When the incubator's outer door is latched, two flat rods in the door hook behind rollers on the cabinet. This part holds one roller; a cabinet has two, so we need 3,000 a year.

The roller is 6 mm in diameter and 15 mm long, on a 2.5 mm pin. Its axis is horizontal, 44 mm in front of the frame's face. The frame offers two M5 threads, 17 mm apart, on a line 9 mm above the axis.

A rod 12 mm wide and 4 mm thick slides vertically between roller and frame, 37 to 41 mm from the frame's face. It comes from below at the top of the door and from above at the bottom. The same part must serve both.

The door's inner panel closes to 27 mm from the frame. Its opening there is 30 mm wide and 12 mm high, centred on the roller axis.

A rod pushes with up to 40 N. Its 20° ramp turns that into 40 / tan 20° = 110 N, pulling the roller away from the frame. Users see the part whenever the door is open.

A foot, a post and a fork in one piece suit die casting, and 3,000 a year can carry the mould. Zinc fills the thin fork well; chrome plating protects it where it shows.

The post is 25 × 6.4 mm and passes the door's opening with over 2 mm all round. If it took the rod's whole 40 N sideways, its foot would see 40 × 40 / 171 mm³ = 9 MPa, which is little for zinc.

The fork is open above and below, so a rod can enter from either end. Its floor lies 34 mm from the frame, 3 mm clear of the rod.

The post stands 9 mm below the screw line, so the countersunk M5 heads just clear it. A 2.2 mm gusset runs between the heads and stops at 20 mm, short of the door panel. The outer walls and the fork have draft along one opening direction. The pin hole runs across it, so it is drilled afterwards; casting it would need a slide.

The model, in FreeCAD:

```python
"""Striker.

z = 0 is the frame's face and z points forward, away from the frame; y points up.
The roller's axis lies at y = -6, z = 44. ROLLER_Y is that 44, counted negative in front of the frame.
"""

import math

import FreeCAD as App
import Part
from FreeCAD import Vector

ROLLER_Y = -44
ROLLER_L = 15
ROLLER_DROP = 6
ROLLER_AT = Vector(0, -ROLLER_DROP, -ROLLER_Y)  # on a striker
STRIKER_HOLES = [Vector(x, 3, 4) for x in (-8.5, 8.5)]


def rounded(length, width, r, y, z, inset=0):
    """A rounded rectangle about (0, y, z), with its outline moved in by inset."""
    dx, dy = length / 2 - r, width / 2 - r
    corners = [(dx, dy), (-dx, dy), (-dx, -dy), (dx, -dy)]
    arcs = [
        Part.makeCircle(r - inset, Vector(cx, y + cy, z), Vector(0, 0, 1), 90 * i, 90 * i + 90)
        for i, (cx, cy) in enumerate(corners)
    ]
    edges = []
    for arc, following in zip(arcs, arcs[1:] + arcs[:1]):
        edges += [arc, Part.makeLine(arc.Vertexes[-1].Point, following.Vertexes[0].Point)]
    return Part.Wire(edges)


def rectangle(length, width, y, z):
    x0, y0, y1 = length / 2, y - width / 2, y + width / 2
    return Part.makePolygon([
        Vector(-x0, y0, z), Vector(x0, y0, z), Vector(x0, y1, z), Vector(-x0, y1, z),
        Vector(-x0, y0, z),
    ])


drilled = True

base = Part.makeLoft([
    rounded(34, 20, 1, 0, 0),
    rounded(34, 20, 1, 0, 4, 4 * math.tan(math.radians(2))),
], True, True)

# the upright, with a 0.5 chamfer round its top
height = -ROLLER_Y - 1
chamfer = 0.5
draft = math.tan(math.radians(0.6))
upright = Part.makeLoft([
    rounded(25, 6.4, 1, -ROLLER_DROP, 4),
    rounded(25, 6.4, 1, -ROLLER_DROP, 4 + height - chamfer, (height - chamfer) * draft),
    rounded(25, 6.4, 1, -ROLLER_DROP, 4 + height, height * draft + chamfer),
], True, True)

# the fork
top = (ROLLER_L + 1) / 2
bottom = top - 20 / math.tan(math.radians(89))
z0, z1 = -ROLLER_Y - 10, -ROLLER_Y + 10
fork = Part.Face(Part.makePolygon([
    Vector(-bottom, 0, z0), Vector(bottom, 0, z0), Vector(top, 0, z1), Vector(-top, 0, z1),
    Vector(-bottom, 0, z0),
])).extrude(Vector(0, -12, 0))

# the gusset
gusset = Part.makeLoft([rectangle(2.2, 14, 2.5, 4), rectangle(1.4, 1, -4, 20)], True)

striker = base.fuse(upright.cut(fork)).fuse(gusset).removeSplitter()

for p in STRIKER_HOLES:
    striker = striker.cut(Part.makeCylinder(2.75, 5, p, Vector(0, 0, -1)))
    striker = striker.cut(Part.makeCone(5.6, 2.75, 5.6 - 2.75, p, Vector(0, 0, -1)))
if drilled:
    striker = striker.cut(
        Part.makeCylinder(2.5 / 2, 30, ROLLER_AT - Vector(15, 0, 0), Vector(1, 0, 0))
    )

result = striker
Part.show(result)
```
